A 20 t rail cart runs on four of these, at up to 21 m/min, in an indoor workshop. The rail head is 51 mm wide with edges rounded to 10 mm, and the axle's centre runs 175 mm above it. The cart may wander 5 mm to either side before it is guided, from the inner side of each rail. The axle has a seat of 90.08 mm diameter, with a key 25 mm wide and 100 mm long that stands 5 mm proud; a collar and a spacer bear on the hub, 120 mm apart and centred on the rail. The seat meets the collar in a 2 mm radius. The frame leaves an opening 130 mm wide, and 205 mm of radius. Each carries 81 kN, and a driven one up to 2,500 Nm. 160 a year.

Contact with the rail picks the material. The flat of the head is 31 mm wide, so 81 kN on a 350 mm tread presses with about 740 MPa. Steel needs a yield of some 440 MPa to stand that without flowing, which rules out plain cast steel. 42CrMo4, quenched and tempered to about 340 HB, has ample reserve.

At 160 a year I sand cast it, which gives rim, web and hub with little to cut away. The web is 32 mm thick and blends into rim and hub with 12 mm radii.

One flange, 22 mm high, starts 30.5 mm from the middle, which gives the 5 mm of play. Its 8 mm throat clears the rail's 10 mm edge. The rim is 110 mm wide and 197 mm in radius over the flange, so it clears the opening by 10 mm on each side and 8 mm at the rim.

The hub is 150 mm across and 120 mm long. Its 90 mm bore is ground for a press fit, and a broached keyway backs the fit up.

The part in CadQuery (millimetres):

```python
"""Wheel."""

import cadquery as cq

RAIL_HEAD = 51
WHEEL_D, WHEEL_W, WHEEL_FLANGE, WHEEL_THROAT, SIDE_PLAY = 350, 110, 22, 8, 10  # single flange; the throat clears the rail's edge
HUB_D, HUB_L, WHEEL_WEB, RIM_D, WHEEL_TAPER, WHEEL_BLEND = 150, 120, 32, 280, 5, 12
FLANGE_U = -(RAIL_HEAD + SIDE_PLAY) / 2
WHEEL_SEAT = 90
SEAT_ROOT = 2
WHEEL_KEY = (25, 14, 100)
KEY_DEPTHS = {25: (9, 5.4), 18: (7, 4.4), 16: (6, 4.3), 8: (4, 3.3)}  # in the shaft, in the hub


def wheel_section(bore=WHEEL_SEAT):
    """Half the wheel's section: x is the radius; y is u, which runs along the axle from the wheel's middle toward the outside of the track."""
    tread, tip, hub, rim = WHEEL_D / 2, WHEEL_D / 2 + WHEEL_FLANGE, HUB_D / 2, RIM_D / 2
    web = [(r, s * WHEEL_WEB / 2) for r in (hub + WHEEL_TAPER, rim - WHEEL_TAPER) for s in (-1, 1)]
    points = [(bore / 2, -HUB_L / 2), (hub, -HUB_L / 2), web[0], web[2], (rim, -WHEEL_W / 2), (tip, -WHEEL_W / 2), (tip, FLANGE_U), (tread, FLANGE_U),
              (tread, WHEEL_W / 2), (rim, WHEEL_W / 2), web[3], web[1], (hub, HUB_L / 2), (bore / 2, HUB_L / 2)]
    return (
        cq.Sketch()
        .polygon(points + points[:1])
        .vertices(cq.selectors.BoxSelector((hub, -WHEEL_WEB, -1), (rim, WHEEL_WEB, 1)))
        .fillet(WHEEL_BLEND)
        .reset()
        .vertices(cq.selectors.NearestToPointSelector((tread, FLANGE_U, 0)))
        .fillet(WHEEL_THROAT)
        .reset()
        .vertices(">X")
        .fillet(6)
        .reset()
        .vertices(cq.selectors.NearestToPointSelector((tread, WHEEL_W / 2, 0)))
        .chamfer(3)
        .reset()
        .vertices("<X")
        .chamfer(SEAT_ROOT)
        .reset()
    )


def hub_keyway(bore, width):
    return cq.Workplane("XY").box(bore / 2 + KEY_DEPTHS[width][1], width, 2 * HUB_L, centered=(False, True, True))


wheel = (
    cq.Workplane("XZ")
    .placeSketch(wheel_section())
    .revolve(360, (0, 0, 0), (0, 1, 0))
    .cut(hub_keyway(WHEEL_SEAT, WHEEL_KEY[0]))
)

result = wheel
```
